Warm air has to leave the robot cell's control cabinet through its blind side wall. A 120 mm fan with a 114 mm opening in the rear wall, its middle 205 mm above the deck, moves the air. The hottest units, a power supply and a braking resistor, sit below 360 mm on a plate 34 mm inside this wall. The plate's top edge is 58 mm below the roof.

From the wall's front edge and the deck: a panel with an 18 mm inward flange joins in front. The rear wall's inner face is 604 mm back. The roof's underside is at 893 mm for the first 389 mm, then drops at 45° to 678 mm at the rear. Two M5 deck cleats sit 50 and 542 mm back, 16 mm up.

A 12 mm test finger must not enter. Indoor use, dusty, no water jets. A full pallet may stand close by. People handle the edges, and parts over 300 mm do not fit our deburring drum. 300 a year.

The wall needs an outlet comparable with the fan's opening, yet closed to fingers. Twenty-one slots of 56 x 6 mm give 69 cm² against the fan's 102 cm². Fewer, taller slots would pass more air but come closer to the 12 mm limit.

They stand in three columns of seven, from 584 to 686 mm above the deck, well over the fan and the hottest units. Warm air reaches them over the plate's top edge. Bridges of 10 mm between rows and 14 mm between columns keep the sheet from becoming limp.

The rest is a plain 2 mm DC01 sheet, laser cut in one go with its slots. One fold makes the 18 mm front return for spot welding. The top is cut to the roof's slope with 2 mm corner radii, and two 5.5 mm holes meet the cleats.

Since the sheet is too long to tumble, its edges are brushed to 0.3 mm before folding. Powder coat follows on the welded shell.

CAD program (CadQuery, mm):

```python
"""Cabinet vent side, drawn where it stands in the cell: its front edge is at x = 78, the deck at z = 125, and +y points out of the cabinet."""

import math
import cadquery as cq

EDGE_BREAK = 0.3  # on cut edges that a hand meets, where the piece is too large for the tumbler
CLEAR = {3: 3.4, 4: 4.5, 5: 5.5, 6: 6.6, 8: 9, 10: 11, 12: 13.5, 16: 17.5}
DECK_Z = 125
REAR_X = 684
CABINET_HALF = 165
ROOF_Z = 1020
SEAMS = (-128, 78)
SLOPE_X = 468  # the roof falls at 45 degrees from here
SHEET, BEND_R, RETURN = 2, 2, 18
CLEAT = 25
CLEAT_X = (-230, 128, 620)

WALL_TOP = ROOF_Z - SHEET
MITRE = math.tan(math.radians(22.5))  # shift of a 45 degree corner for each millimetre inward
CLEAT_Z = DECK_Z + CLEAT - 9

seam, rear = SEAMS[1], REAR_X - SHEET
bend = BEND_R + SHEET  # outer radius


def is_cut(edge):
    """Leaves out the edges across the sheet's thickness and the lines where the bend runs into the flats."""
    c = edge.Center()
    across = abs(edge.Length() - SHEET) < 0.01
    bend_line = (
        c.x < seam + bend + 1
        and c.y > CABINET_HALF - RETURN + 1
        and DECK_Z + 1 < c.z < WALL_TOP - 1
    )
    return not across and not bend_line


# The bent sheet
side = (
    cq.Workplane("XY", origin=(0, 0, DECK_Z))
    .moveTo(seam, CABINET_HALF - RETURN)
    .lineTo(seam, CABINET_HALF - bend)
    .tangentArcPoint((seam + bend, CABINET_HALF), relative=False)
    .lineTo(rear, CABINET_HALF)
    .lineTo(rear, CABINET_HALF - SHEET)
    .lineTo(seam + bend, CABINET_HALF - SHEET)
    .tangentArcPoint((seam + SHEET, CABINET_HALF - bend), relative=False)
    .lineTo(seam + SHEET, CABINET_HALF - RETURN)
    .close()
    .extrude(WALL_TOP - DECK_Z)
)

# The corner under the roof's slope
side = (
    side.edges("|Y and >X and >Z")
    .chamfer(rear - (SLOPE_X - SHEET * MITRE))
    .faces(">(1,0,1)")
    .edges("|Y")
    .fillet(BEND_R)
)

# Vents
vents = (
    cq.Workplane("XZ", origin=(470, 0, 760))
    .rarray(70, 16, 3, 7)
    .slot2D(56, 6)
    .extrude(-2 * CABINET_HALF)
)
side = side.cut(vents).edges().filter(is_cut).chamfer(EDGE_BREAK)

# Screw holes for the cleats
cleat_holes = (
    cq.Workplane("XZ", origin=(0, CABINET_HALF + 1, 0))
    .pushPoints([(x, CLEAT_Z) for x in CLEAT_X[1:]])
    .circle(CLEAR[5] / 2)
    .extrude(SHEET + 2)
)

result = side.cut(cleat_holes)
```
